- Half of the axle on which an underwater camera tilts; this half also brings in the drive.
- Datum: x along the tilt axis from the camera's middle.
- Camera cradle: 20 mm bore from x 69 to 95, with a 6 mm cross pin at x 82, upright when the camera looks level.
- Bearing: plastic bush, bore 16, from x 294 to 311, with a flange 24 across on the camera's side. It also takes end thrust toward the drive.
- Drive: stainless spindle, 10 across, its end at x 317, with a 4 mm cross pin at x 327. The drive's case begins at x 340.
- End stops: two fixed 6 mm pins, 20 from the axis and 65.5° either side of straight up, reach from the hanger back to x 283. The axle must meet them.
- Torque 3.5 N m, 7 N m at peak. The tilting parts weigh 6.3 kg, and the far bearing is at x −360.
- Sea water. One a year.

All the functions lie on one axis, so I turn the bar from 6061-T6 and cross-drill it.

It is 20 across from the cradle to the bearing, then steps down to a 16 mm journal. The shoulder stands at x 293.5, half a millimetre from the bush's flange: it locates the camera sideways but can't bind. The journal is 0.06 under size to run in the plastic bush.

The outer end, at x 337, stays 3 clear of the drive's case. It is bored 10 across and 21 deep for the spindle. That hollow journal is the weakest section: at 7 N m its shear stress is 7,000 × 8 / 5,450 = 10 MPa, before the pin hole. Bending is as mild. The port bearing carries about 34 N, which makes 7 N m at the cradle's face, or 9 MPa.

Cross holes at x 82 and 327 take the cradle and spindle pins. A third, 6 mm at x 288, holds a radial pin that swings between the fixed stops.

Sea water fills the socket, and would eat bare aluminium round the stainless spindle. So I have the bar hard-anodised 25 µm thick and sealed, once it is drilled. Half of that coat stands out from the surface: the diameters are turned 0.025 under size and the holes made as much over, and the bar finishes at the sizes drawn. The pins can scratch the coat on their way in, so they and the spindle are set in barrier paste.

The part in build123d (millimetres):

```python
"""Port bar. z runs along the tilt axis from the camera's middle, and is the brief's x; the program's x points straight up when the camera looks level. Sizes are finished ones, over the anodising."""

from build123d import *

CRADLE_X = 95
CRADLE_PIN_X = 82
BAR_D = 20
JOURNAL_D = 16
BAR_X = 69
PORT_HANGER_X = 295
STOP_D = 6
STOP_X = 288
SPINDLE_X = 317
SPINDLE_PIN_X = 327
SPINDLE_D = 10
DOWN = (Align.CENTER, Align.CENTER, Align.MAX)
X = Vector(1, 0, 0)
Z = Vector(0, 0, 1)
CUT = Mode.SUBTRACT


def at(point, way=Z, across=None):
    """A place whose z points along way and whose x along across."""
    return Plane(point, x_dir=across, z_dir=way).location


def drill(holes, d, depth):
    with Locations(*holes):
        Cylinder(d / 2, depth, align=DOWN, mode=CUT)


def half_section(*points):
    with BuildSketch(Plane.XZ) as section:
        Polygon(*points, align=None)
    return section.sketch


STOP_ARM = at((BAR_D / 2, 0, STOP_X), X)


def tilt_bar(hanger_x, play, end_x, socket_d, socket_depth):
    r, journal, shoulder, end = BAR_D / 2 - 0.02, JOURNAL_D / 2 - 0.03, hanger_x - 1 - play, end_x
    with BuildPart() as bar:
        revolve(half_section((0, BAR_X), (r - 1, BAR_X), (r, BAR_X + 1), (r, CRADLE_X), (BAR_D / 2, CRADLE_X + 1), (BAR_D / 2, shoulder),
                             (journal, shoulder), (journal, end - 0.5), (journal - 0.5, end), (0, end)), Axis.Z)
        drill([Pos(0, 0, end)], socket_d, socket_depth)
        drill([at((BAR_D / 2, 0, CRADLE_PIN_X), X)], 6, BAR_D)
    return bar.part


with BuildPart() as bar:
    add(tilt_bar(PORT_HANGER_X, 0.5, SPINDLE_X + 20, SPINDLE_D, 21))
    drill([at((JOURNAL_D / 2, 0, SPINDLE_PIN_X), X)], 4, JOURNAL_D)
    drill([STOP_ARM], STOP_D, BAR_D)

result = bar.part
```
